- This part lies behind the breaker window in the hinged cover of a 63 A tap-off box. It carries a flap and hides the breakers' terminals while the flap is open.
- Datum: window centre, on the back of the cover's front plate; depths run backward.
- Cover, PC-ABS V0: window 167.6 × 102 mm. A locating frame 1.5 mm high encloses x ±88.8, y −58.3 to 55.3.
- Flap: 5 mm pivots at y 45.3, depth 2.7, ending at x ±86.2. The catch hooks behind the window's lower edge, to y −51.8.
- Flap seal: foam 3 mm thick on a 164.4 × 66 mm line. The flap's rim, at depth 15, squeezes it to 2 mm with 18 N.
- Breakers: a centred row, 144 × 45 mm, with shoulders at depth 29.
- The cover swings about x 168, depth 9.5, clear of the row.
- IP55 with the flap shut; no gap admits a 12 mm finger.
- 20,000 a year.

The flap's pivots and catch lie behind the window's edge, so the tray must be wider than the window. Moulded in one with the cover, it would be an undercut. It is therefore a separate injection moulding in the cover's own PC-ABS V0, welded on ultrasonically by its rim. A flat rim would spread the vibration over its whole 2.2 mm and would not weld reliably or tightly. So a ridge along its middle, 0.5 mm high and 1 mm wide at the foot, starts the weld, and a rebate along its outer edge, 0.55 mm wide and deep, takes the melt; each has a section of 0.30 mm². The program draws the rim as moulded. In welding the ridge melts down until the rim seats on the cover at depth 0, and the depths below count from there.

- **Pivots:** the cradles are 5.3 mm wide and open to the front. The flap drops in, and the cover closes them with 0.2 mm to spare.
- **Seal:** the floor is 3 mm thick at depth 15.5. A groove 1.5 mm deep puts the foam's seat at 17, which leaves the 2 mm asked for.
- **Slot:** 150 × 46 mm in a 2.5 mm wall, 0.5 mm in front of the breakers' shoulders. As the cover opens, the slot's hinge-side edge moves 1.7 mm toward the row, so it starts 3 mm away. The small pip on that edge still passes with 0.7 mm.
- **Lead-in:** a 1.1 mm bevel behind the slot guides it over the breakers' fronts.

CAD program (OpenSCAD, mm):

```openscad
// Surround.
// The window's tray. It is welded behind the cover, which then holds the flap's pivots and is the ledge for its catch
// Z points to the front; the brief's datum, depth 0, is at z = ROOF = 103.5.

$fn = 96;
eps = 0.01;

FRONT = 106;
SHELL = 2.5;
ROOF = FRONT - SHELL;
CORD = 3;
WINDOW_X = 83.8;
PIVOT_Y = 45.3;
PIVOT_Z = 100.8;
PIVOT_D = 5;
TRAY = [-86.5, 86.5, -56, 53];
TRAY_WALL = 2.2;
TRAY_FLOOR = 88;
LAND_X = 82.2;  // the flap seal's middle line
LAND_Y = 33;
LAND_R = 5;
TRAY_WELL = [-79.3, 79.3, -30.1, 30.1];
FLAP_SEAT = TRAY_FLOOR - 1.5;
DIRECTOR = 0.5;  // height of the ridge that starts the weld
FLASH_TRAP = 0.55;  // width and depth of the rebate that takes its melt
// breakers: window 46, shoulders at z 74.5, handles up to z 103.5
SLOT_X = 75;
SLOT_Y = 23;
SLOT_LEAD = 1.1;
MASK_Z = 75;
SLOT = [-SLOT_X, SLOT_X, -SLOT_Y, SLOT_Y];

function grown(box, by) = [box[0] - by, box[1] + by, box[2] - by, box[3] + by];

function land(by) = grown([-LAND_X, LAND_X, -LAND_Y, LAND_Y], by);

// A rectangle at z0, drawn to z1 and narrowing by its draft.
module pad(box, z0, z1, draft = 0, r = 0) {
    w = abs(box[1] - box[0]);
    l = abs(box[3] - box[2]);
    h = abs(z1 - z0);
    inset = h * tan(draft);
    translate([(box[0] + box[1]) / 2, (box[2] + box[3]) / 2, z0])
        rotate([z1 < z0 ? 180 : 0, 0, 0])
            if (r > 0)
                hull()
                    for (x = [-1, 1], y = [-1, 1])
                        translate([x * (w / 2 - r), y * (l / 2 - r), 0])
                            cylinder(h = h, r1 = r, r2 = r - inset);
            else
                linear_extrude(height = h, scale = [1 - 2 * inset / w, 1 - 2 * inset / l])
                    square([w, l], center = true);
}

// A frame inside the box, with outside corners of radius r.
module ring(box, width, r, z0, z1) {
    difference() {
        pad(box, z0, z1, r = r);
        pad(grown(box, -width), z0 - eps, z1 + eps, r = max(r - width, 0));
    }
}

module tray() {
    difference() {
        union() {
            pad(grown(TRAY, TRAY_WALL), ROOF, TRAY_FLOOR - 3, 1, 3.2);
            pad(grown(TRAY_WELL, TRAY_WALL), TRAY_FLOOR - 3 + eps, MASK_Z, 2, 4.2);
        }
        pad(TRAY, ROOF + eps, TRAY_FLOOR, 1, 1);
        pad(TRAY_WELL, TRAY_FLOOR + eps, MASK_Z + SHELL, 2, 2.1);
        // flash trap along the rim's outer edge
        ring(grown(TRAY, TRAY_WALL + eps), FLASH_TRAP + eps, 3.2 + eps, ROOF - FLASH_TRAP, ROOF + eps);
        ring(land(CORD / 2 + 0.1), CORD + 0.2, LAND_R + CORD / 2, FLAP_SEAT, TRAY_FLOOR + eps);
        pad(SLOT, MASK_Z - eps, MASK_Z + SHELL + eps);
        // lead-in for the devices' fronts
        pad(grown(SLOT, SLOT_LEAD + eps), MASK_Z - eps, MASK_Z + SLOT_LEAD + eps, 45);
    }
}

// The ridge along the rim's middle. It melts into the flash trap until the rim seats on the cover.
module energy_director() {
    difference() {
        pad(grown(TRAY, 1.6), ROOF - eps, ROOF + DIRECTOR, 40, 2.6);
        pad(grown(TRAY, 1), ROOF + DIRECTOR + eps, ROOF - 2 * eps, 40, 2);
    }
}

module pivot_cradle(side) {
    hull()
        for (z = [PIVOT_Z, PIVOT_Z + 4])
            translate([side * (WINDOW_X - 1), PIVOT_Y, z])
                rotate([0, side * 90, 0])
                    cylinder(h = TRAY[1] - WINDOW_X + 1, d = PIVOT_D + 0.3);
}

module surround() {
    difference() {
        union() {
            tray();
            energy_director();
            for (side = [1, -1]) {
                pad([side * (SLOT_X + eps), side * (SLOT_X - 0.6), -1.5, 1.5],
                    MASK_Z + SLOT_LEAD, MASK_Z + SHELL);
                pad([side * (WINDOW_X - 0.1), side * (TRAY[1] + 1), PIVOT_Y - 5.5, PIVOT_Y + 5.5],
                    TRAY_FLOOR - eps, ROOF, 0.6);
            }
        }
        for (side = [1, -1])
            pivot_cradle(side);
    }
}

surround();
```
